- Closes the rear of a suction cup cylinder, and brings in drive air and vacuum without letting them mix. It is also the piston's rear stop.
- Datum: the cap's outer rear face, z = 0, forward positive.
- Barrel: 23 mm outside, starts at z = 10; counterbore 21.2 mm for 2.5 mm, then M21x0.5 to 6.2 mm deep. Sealed by a 19x1 O-ring.
- Hollow rod tail: 5 mm outside, 3.2 mm bore; rear end at z = 7.5 at home, 17.5 at full stroke, tapered over its last 0.9 mm. Sealed by a 5x1.2 O-ring.
- Piston at home: rear face at z = 18, with a 9.4 mm recess whose cushion must stop at z = 23.
- Two male M5 fittings: drive air from behind, vacuum from the side.
- Drive air 0.7 MPa, proof 1.0; vacuum -60 kPa through at least 2 mm.
- Opened with a spanner for new seals. 5,000 a year.

Two media have to cross in a 10 mm head, so the layout of the drillings comes first. The side port runs to the axis and turns through a 3 mm drilling into the tail's pocket. The rear port sits 5.5 mm off the axis, and its 1.5 mm drilling comes out beside the central boss. The thinnest wall between air and vacuum there is 0.9 mm, from the end of the port's tapping hole to the edge of the pocket's floor.

The 9 mm boss reaches to z = 23 inside the piston's recess, with 0.2 mm of air round it. Its seal groove lies at z = 20.5 to 22.1. At full stroke the tail's full diameter starts at 18.4, so 2.1 mm still stands behind the groove.

I turn it from 6061-T6 bar, with spigot and pocket in one chucking so that they share an axis. The ports and a 21 mm hexagon are milled; the hexagon's flats also seat the side fitting. Anodising finishes it.

The part in CadQuery (millimetres):

```python
"""Rear cap."""

from math import radians, tan
import cadquery as cq

BODY_D = 23
BODY_FLATS = 21  # 21 mm spanner
EDGE = 0.3  # lead-ins and broken edges
FINE_EDGE = 0.15  # on thin rims
DRILL_POINT = 140
M5 = 5
M5_PITCH = 0.8
M5_DRILL = M5 - M5_PITCH
M5_MOUTH = 5.5
PILOT_BORE = 21.2
PILOT_D = PILOT_BORE - 0.08
PILOT_L = 1
GLAND_D = 19.6  # thread relief, and the groove of the cap's O-ring
GLAND_W = 1.5
COVER_THREAD = 21
COVER_THREAD_AT = PILOT_L + GLAND_W
THREAD_LEAD = 0.5
SPIGOT_L = 6
CAP_L = 10
CAP_FLATS_L = 8.8
CAP_CHAMFER = 1.2
SIDE_PORT_Z = 4
SIDE_PORT_MOUTH = 6.2
REAR_PORT_OFFSET = 5.5  # straight away from the side port
PORT_THREAD_L = 5
REAR_PORT_L = 6.5
SIDE_PORT_L = BODY_FLATS / 2  # drilled to the axis
AIR_WAY = 1.5  # rear port to piston chamber
VACUUM_WAY = 3  # side port to tail pocket
BOSS_D = 9  # carries the tail seal
BOSS_END = 23
CAP_ROOM_D = 18  # the spigot is hollow round the boss
CAP_ROOM_Z = 8
TAIL_POCKET_D = 5.3
TAIL_POCKET_L = 16
TAIL_GLAND_D = 7
TAIL_GLAND_Z = 20.5  # at full stroke the ground tail still reaches 2 past it
TAIL_GLAND_W = 1.6
SIDE_PORT = cq.Plane(origin=(BODY_FLATS / 2, 0, SIDE_PORT_Z), xDir=(0, 1, 0), normal=(1, 0, 0))
REAR_PORT = cq.Plane(origin=(-REAR_PORT_OFFSET, 0, 0), xDir=(1, 0, 0), normal=(0, 0, -1))


def point_length(d):
    """Length of a drill's point."""
    return d / 2 / tan(radians(DRILL_POINT / 2))


def drill(face, d, depth, mouth=0):
    """A drilled hole with its point, into the plane's origin; depth is that of the full diameter."""
    profile = [(0, 0)]
    if mouth:
        profile += [(mouth / 2, 0), (d / 2, -(mouth - d) / 2)]
    else:
        profile += [(d / 2, 0)]
    profile += [(d / 2, -depth), (0, -depth - point_length(d))]
    hole = cq.Workplane("XZ").polyline(profile).close().revolve(360, (0, 0), (0, 1))
    return cq.Workplane(obj=hole.val().moved(face.location))


def tap_m5(face, thread_depth, drill_depth, mouth=M5_MOUTH):
    """A countersunk M5 hole."""
    thread = cq.Workplane(face).circle(M5 / 2).extrude(-thread_depth)
    return drill(face, M5_DRILL, drill_depth, mouth).union(thread)


boss_face = cq.Plane(origin=(0, 0, BOSS_END), xDir=(1, 0, 0), normal=(0, 0, 1))

cap = (
    cq.Workplane("XZ")
    # Head
    .moveTo(0, 0)
    .lineTo(BODY_D / 2 - CAP_CHAMFER, 0)
    .lineTo(BODY_D / 2, CAP_CHAMFER)
    .lineTo(BODY_D / 2, CAP_L - EDGE)
    .lineTo(BODY_D / 2 - EDGE, CAP_L)
    # Pilot, relief and thread by which the cover screws into the barrel
    .lineTo(PILOT_D / 2, CAP_L)
    .lineTo(PILOT_D / 2, CAP_L + PILOT_L - FINE_EDGE)
    .lineTo(PILOT_D / 2 - FINE_EDGE, CAP_L + PILOT_L)
    .lineTo(GLAND_D / 2, CAP_L + PILOT_L)
    .lineTo(GLAND_D / 2, CAP_L + COVER_THREAD_AT)
    .lineTo(COVER_THREAD / 2, CAP_L + COVER_THREAD_AT)
    .lineTo(COVER_THREAD / 2, CAP_L + SPIGOT_L - THREAD_LEAD)
    .lineTo(COVER_THREAD / 2 - THREAD_LEAD, CAP_L + SPIGOT_L)
    # Room round the boss, and the boss
    .lineTo(CAP_ROOM_D / 2, CAP_L + SPIGOT_L)
    .lineTo(CAP_ROOM_D / 2, CAP_ROOM_Z)
    .lineTo(BOSS_D / 2, CAP_ROOM_Z)
    .lineTo(BOSS_D / 2, BOSS_END - EDGE)
    .lineTo(BOSS_D / 2 - EDGE, BOSS_END)
    .lineTo(0, BOSS_END)
    .close()
    .revolve(360, (0, 0), (0, 1))
)

# A hexagon that stops short of the barrel
flats = (
    cq.Workplane("XY")
    .circle(BODY_D)
    .polygon(6, BODY_FLATS, circumscribed=True)
    .extrude(CAP_FLATS_L)
)
cap = cap.cut(flats)

# Drive air: from the rear port into the piston chamber
cap = cap.cut(tap_m5(REAR_PORT, PORT_THREAD_L, REAR_PORT_L))
cap = cap.cut(drill(REAR_PORT, AIR_WAY, CAP_ROOM_Z))

# Vacuum: from the side port to the axis, and on into the sealed pocket of the rod's tail
cap = cap.cut(tap_m5(SIDE_PORT, PORT_THREAD_L, SIDE_PORT_L, SIDE_PORT_MOUTH))
cap = cap.cut(drill(boss_face, TAIL_POCKET_D, TAIL_POCKET_L, TAIL_POCKET_D + 2 * EDGE))
cap = cap.cut(drill(boss_face, VACUUM_WAY, BOSS_END - SIDE_PORT_Z))
cap = cap.cut(
    cq.Workplane("XY", origin=(0, 0, TAIL_GLAND_Z)).circle(TAIL_GLAND_D / 2).extrude(TAIL_GLAND_W)
)

result = cap
```
